- The fixed border of a wet bench's deck. A loose plate, designed with it, fills the middle.
- Datum: the window's middle (x) and the cabinet's front face (y).
- It is joined to walls at x = -800 and 865, y = 10 and 760.
- Six tanks come up through one opening. Shifted inward first, they take up x = -740 to 759, fittings included, and y = 52 to 617.
- A gutter 32 mm wide hangs under the seam all round, reaching 12 mm inside it and 20 mm outside; with liquid it weighs about 4 kg.
- The window's lower track, 26 mm wide, stands on the front edge from y = 10.
- Dilute acid drips; the cabinet also holds mains equipment.
- Yearly need: 20.

The border has to let six tanks out and carry a gutter under its inner edge. One opening, 1,550 x 628 mm, does both: x = ±775 and y = 36 to 664.

At the front the border is 26 mm wide, just the track's width. The gutter then reaches to y = 48, which leaves the front tanks 4 mm. On the left the border is 25 mm, enough for the gutter's 20 mm outside the seam. The right and rear borders are 90 and 96 mm wide.

The material is 10 mm flame-retardant polypropylene: it resists the acid, suits a cabinet with mains inside, and welds to walls and gutter. The ring is routed from one sheet, so there is no joint in it to leak. The opening's corners have a 5 mm radius, which the cutter leaves.

CAD program (build123d, mm):

```python
"""Deck. The border that is welded to the walls."""

from build123d import *

SHEET = 10
ROUTER_R = 5  # inside corners
RIGHT_X = 875
WINDOW_X = 800
REAR_Y = 760
INNER_X = RIGHT_X - SHEET
DECK_WELL_X = 775
DECK_WELL_YS = (36, 664)
CUT = Mode.SUBTRACT


def span(u0, u1, v0, v1, radius=0, mode=Mode.ADD):
    """In a sketch: the rectangle between these edges."""
    with Locations(((u0 + u1) / 2, (v0 + v1) / 2)):
        if radius:
            RectangleRounded(abs(u1 - u0), abs(v1 - v0), radius, mode=mode)
        else:
            Rectangle(abs(u1 - u0), abs(v1 - v0), mode=mode)


with BuildPart() as part:
    with BuildSketch():
        span(-WINDOW_X, INNER_X, SHEET, REAR_Y)
        span(-DECK_WELL_X, DECK_WELL_X, *DECK_WELL_YS, ROUTER_R, CUT)
    extrude(amount=SHEET)

result = part.part
```
